If the control fails, this pin stops the turning base axis of a welding robot. It stands in the fixed base and runs in a groove under the turret, whose end strikes it.

Heights from the lower face of the base's boss:
- Reamed seat, 18 mm, from 0 to 29, open at both ends.
- A 6.6 mm hole enters the seat from the side at height 9, square to its axis.
- Turret underside at 57; groove 20 wide, its floor at 70; 165 mm from the turning axis.
- The pin goes in from below, where 69 mm is free.

It must:
- absorb 250 J without breaking;
- pass no more than 15 kN to the castings;
- come out and be replaced in the cell.

Needed: 300 a year, plus spares.

The pin has to be the weakest part and still not snap, so it is soft S235, turned from bar and left unhardened.

A diameter of 17.96 slides into the 18 mm seat. It bends fully at d³/6 × about 375 MPa ≈ 360 N m. Over the 28 mm between seat and groove that is about 13 kN, under the 15 kN allowed. At 165 mm radius this makes 2.1 kN m, so 250 J is used up in about 7°. Both figures need a trial.

The length is 68. That passes the 69 mm below the boss, reaches 11 mm into the groove and leaves 2 mm under its floor.

An M6 thread runs right across the pin, 9 mm from its lower end, where the side hole lets a screw in to hold it. Both ends have a 0.5 mm chamfer to start them in the seat.

Once bent, the pin does not come out whole. 250 J / 360 N m is 0.7 rad, or 40°: it can't go down through its seat, and the groove's floor stops it from rising the 29 mm that would free it. So it must be sawn through in the gap under the turret, at height 34 at most, and its screw taken out. With the groove over it, the stub is then pushed up from below and tipped out along the groove, the way its top leans: so turned it measures about 38.5 mm across its corners, the other way up to 42, and 40 mm is free between the boss's top and the groove's floor.

CAD program (OpenSCAD, mm):

```openscad
// Stop pin.

$fn = 96;

LEAD_IN = 0.5;  // chamfer of bores and spigots
PLAY = 0.04;  // a pilot is this much under its bore
STOP_PIN = [18, 68];  // diameter, length
STOP_SCREW = [6, 9];  // thread diameter, height above the foot
eps = 1;

// A round from z = 0 with a lead-in on each end.
module shaft(d, h) {
    r = d / 2;
    rotate_extrude()
        polygon([
            [0, 0],
            [r - LEAD_IN, 0], [r, LEAD_IN],
            [r, h - LEAD_IN], [r - LEAD_IN, h],
            [0, h]
        ]);
}

difference() {
    shaft(STOP_PIN[0] - PLAY, STOP_PIN[1]);

    // M6 thread, right across the pin
    translate([0, 0, STOP_SCREW[1]])
        rotate([0, 90, 0])
            cylinder(d = STOP_SCREW[0], h = STOP_PIN[0] + 2 * eps, center = true);
}
```
